Spent pipette tips fall into a disposable box of 156 x 128 x 55 mm, which a drawer in the left side of a laboratory robot carries out by hand, its 128 mm side along the travel. The drawer slides on a flat base plate, under a deck 60 mm above it, through an opening 166.8 mm wide in a cover whose lower corner is rounded; 166 mm inside the cover's outer face, a fixed stop meets one of two magnets, 5 mm thick, which sit on the drawer's back 80 mm apart and 11 mm above the plate, and need 15 N to part. A snap-in pull for 2 mm sheet, with a body of 70 x 22 mm and a flange 28 mm high, goes in front; UV-C shines down through the tip opening and must not escape at the side, and 300 drawers are needed a year.

The drawer has to carry a light box and block UV-C, at 300 a year. I laser-cut it as one blank of 2 mm aluminium 5052-H32, roll the front, fold back and sides, and powder-coat it. The sheet is opaque and suits the snap-in pull.

At 164.8 mm wide, it has 1 mm of play on each side of the opening. It is 159 mm deep, so with the magnets on the stop its front lies 2 mm inside the cover's face. The floor is flat over 156.8 x 129 mm between the bends, which places the box without extra parts.

The front rises from the floor in a 26 mm radius, to follow the rounded case. Above it, 32 mm stay flat for the pull's 28 mm flange. All four walls are 58 mm high and end 2 mm below the deck, to leave little room for stray light. The sides stop 0.5 mm short of the front, which leaves them room to fold up.

CAD program (CadQuery, mm):

```python
"""Tip drawer. Holds the tip box under the tip opening, and shuts the opening in the cover against the UV-C.

The origin is the robot's: the base plate's top is at z = 34, the cover's outer face at y = 270, and the drawer comes out toward +y.
"""

import math

import cadquery as cq

WIDTH = 540
HEIGHT = 450
SHEET = 2
SEAM = 2
SEAM_Z = 93
BASE_Z = (28, 34)
DRAWER_X, DRAWER_Y, DRAWER_Z, DRAWER_R = (110.6, 275.4), (109, WIDTH / 2 - SHEET), (BASE_Z[1], SEAM_Z - SEAM / 2), 26
PULL = (70, 22, 16)
PULL_Z = 76
X, Y, Z = cq.Vector(1, 0, 0), cq.Vector(0, 1, 0), cq.Vector(0, 0, 1)


def mid(pair):
    return (pair[0] + pair[1]) / 2


def row(count, pitch, middle=0):
    return [middle + (k - (count - 1) / 2) * pitch for k in range(count)]


def block(xs, ys, zs):
    return cq.Workplane("XY", origin=(xs[0], ys[0], zs[0])).box(
        xs[1] - xs[0], ys[1] - ys[0], zs[1] - zs[0], centered=False
    )


def flange(a, b, out, inward, reach):
    """Folds sheet at the edge a-b of its inner face, from the way out to the way inward, as far as reach."""
    a, b = cq.Vector(*a), cq.Vector(*b)
    normal = out.cross(inward)
    c = math.sqrt(0.5)
    return (
        cq.Workplane(cq.Plane(a + inward * SHEET, out, normal))
        .moveTo(0, -2 * SHEET)
        .threePointArc((2 * SHEET * c, -2 * SHEET * c), (2 * SHEET, 0))
        .lineTo(2 * SHEET, reach - SHEET)
        .lineTo(SHEET, reach - SHEET)
        .lineTo(SHEET, 0)
        .threePointArc((SHEET * c, -SHEET * c), (0, -SHEET))
        .close()
        .extrude((b - a).dot(normal))
    )


def drawer_side(inset, xs):
    """The drawer seen along x; its front is rolled to follow the case."""
    return (
        block(xs, (0, DRAWER_Y[1] - inset), (DRAWER_Z[0] + inset, HEIGHT))
        .edges(">Y and <Z")
        .fillet(DRAWER_R - inset)
    )


xs, ys, z = (DRAWER_X[0] + 2 * SHEET, DRAWER_X[1] - 2 * SHEET), (DRAWER_Y[0] + 2 * SHEET, DRAWER_Y[1] - DRAWER_R), DRAWER_Z[0] + SHEET
drawer = (
    drawer_side(0, DRAWER_X)
    .cut(drawer_side(SHEET, DRAWER_X))
    .intersect(block(DRAWER_X, (ys[1] - SHEET, WIDTH), DRAWER_Z))
    .union(block(xs, ys, (DRAWER_Z[0], z)))
    .union(flange((xs[0], ys[0], z), (xs[1], ys[0], z), Y * -1, Z, DRAWER_Z[1] - z))
)
for x, s in zip(xs, (-1, 1)):
    sheet = sorted((x + s * SHEET, x + 2 * s * SHEET))
    side = drawer_side(SHEET + 0.5, sheet).intersect(block(sheet, (ys[0], WIDTH), (z + 2 * SHEET, DRAWER_Z[1])))
    drawer = drawer.union(flange((x, ys[0], z), (x, ys[1] - 2 * SHEET, z), X * s, Z, 2 * SHEET)).union(side)
drawer = drawer.cut(block(row(2, PULL[0] + 0.4, mid(xs)), (ys[1], WIDTH), row(2, PULL[1] + 0.4, PULL_Z)))

result = drawer
```
